A mower's plastic fuel tank stands on the same deck as its petrol engine, behind the exhaust. Something has to keep the exhaust's radiant heat off the tank's front.

- Datum: the tank's front face and the deck's top.
- Tank: 108 mm wide, top 173 mm above the deck.
- Exhaust pipe: 28 mm diameter, crossing straight ahead of the tank. Its axis starts 145 mm above the deck and rises outward, 157 mm ahead of the tank, and reaches 244 mm above the deck 59 mm past the tank's outer side.
- Silencer: nearest surface 113 mm ahead of the tank, just inboard of the tank's inner side. From there it runs 190 mm further inboard, with its top 189 mm above the deck.
- Deck: 2.7 mm mild steel, flat here, shaking with the engine.
- Air must be able to pass on both sides.
- 300 a year.

Only radiant heat and vibration act here, so thin sheet is enough as long as it cannot flutter. I use 1.5 mm DC01, laser-cut and folded twice into a channel, and weld its foot to the steel deck.

The face is 107.5 mm wide, practically the tank's own width, and 215 mm high, which puts its top 42 mm above the tank. The raised outer part of the pipe asks for that much: over a sheet 185 mm high it would shine onto about the top 50 mm of the tank's front. The line from the tank's upper front edge to the top of the pipe passes the sheet 212 mm above the deck, so 215 mm cuts it off. It stands 71 mm ahead of the tank, which leaves 70 mm to the pipe and 40 mm fore and aft to the silencer, so air moves freely on both sides.

The two sides are folded back 65 mm toward the tank. They make an upright sheet stiff against the engine's shaking and give the weld at the foot three sides to hold. They also screen the tank's front from heat that comes in at an angle, and that sets their depth. Sides of 28 mm would end 44 mm short of the tank, and the silencer would shine through that gap onto most of the front. At 65 mm they leave 7 mm to the tank for air and only some 12 mm of the front's edge in sight of the silencer. The top stays open, so warm air behind the sheet can rise.

The part in CadQuery (millimetres):

```python
"""Heat shield. Stands between the silencer and the tank.

The origin is on the deck's top, in the middle of the face's width and thickness, 72 mm ahead of the tank's front; y points to the tank, z up.
"""

import cadquery as cq

SKIN = 1.52
SHIELD_RETURN = 65
SHIELD_H = 215
BATTERY = (106, 222, 171)

inside = (
    cq.Workplane("XY", origin=(0, SKIN / 2, 0))
    .box(BATTERY[0] - SKIN, SHIELD_RETURN, SHIELD_H, centered=(True, False, False))
    .edges("|Z and <Y")
    .fillet(SKIN)
)

shield = (
    cq.Workplane("XY", origin=(0, -SKIN / 2, 0))
    .box(BATTERY[0] + SKIN, SHIELD_RETURN + SKIN / 2, SHIELD_H, centered=(True, False, False))
    .edges("|Z and <Y")
    .fillet(2 * SKIN)
    .cut(inside)
)

result = shield
```
